- Purpose: couples a pneumatic gripper to the moving end of an air slide, on one axis.
- Slide's end: 16 × 36 mm, two M4 threads, 7 mm deep, 11 mm apart along its long side.
- Gripper's back: 46 × 26 mm, its long side across the slide's. Two M5 threads, 11 mm deep, 34 mm apart along that long side.
- Both neighbours are bought and can be screwed only from the plate's side. The slide goes on first.
- Load: 42 N pull from the slide and the weight of the gripper, about 0.3 kg.
- It moves with the gripper, so it should be light.
- Quantity: 200 a year.

Both neighbours have threads, so the screws must pass each other in the plate. The M4 heads go in from the gripper's side and the M5 heads from the slide's side, each in a counterbore 5 mm deep. No head stands proud, and the gripper lies flat over the M4 screws.

That sets the thickness: 12 mm leaves 7 mm under every head. The load of 42 N asks for far less.

The M5 screws are 34 mm apart and the slide's end is only 16 mm wide that way, so their heads lie in the open beside it. The gripper can therefore come off while the plate stays on the slide.

At 52 × 30 mm the plate stands 3 and 2 mm past the gripper's edges. It is milled from 6061-T6 flat bar and tumbled.

CAD program (CadQuery, mm):

```python
"""Mid plate."""

import cadquery as cq

CLEARANCE = {2: 2.4, 3: 3.4, 4: 4.5, 5: 5.5, 6: 6.6, 8: 9, 10: 11, 16: 18}
COUNTERBORE = {3: 6.5, 4: 8, 5: 10, 6: 11, 8: 15, 10: 18, 16: 33}


def pair(dx, dy=0):
    return [(-dx / 2, -dy / 2), (dx / 2, dy / 2)]


HAND_X = -48
SLIDE_END = (16, 203, 210)
MID_PLATE = (52, 30, 12)
SLIDE_END_HOLES = pair(0, 11)
GRIPPER_HOLES = pair(34)

plate = (
    cq.Workplane("XY", origin=(HAND_X, 0, SLIDE_END[2]))
    .rect(*MID_PLATE[:2])
    .extrude(MID_PLATE[2])
    .faces(">Z")
    .workplane()
    .pushPoints(SLIDE_END_HOLES)
    .cboreHole(CLEARANCE[4], COUNTERBORE[4], 5)
    .faces("<Z")
    .workplane()
    .pushPoints(GRIPPER_HOLES)
    .cboreHole(CLEARANCE[5], COUNTERBORE[5], 5)
)

result = plate
```
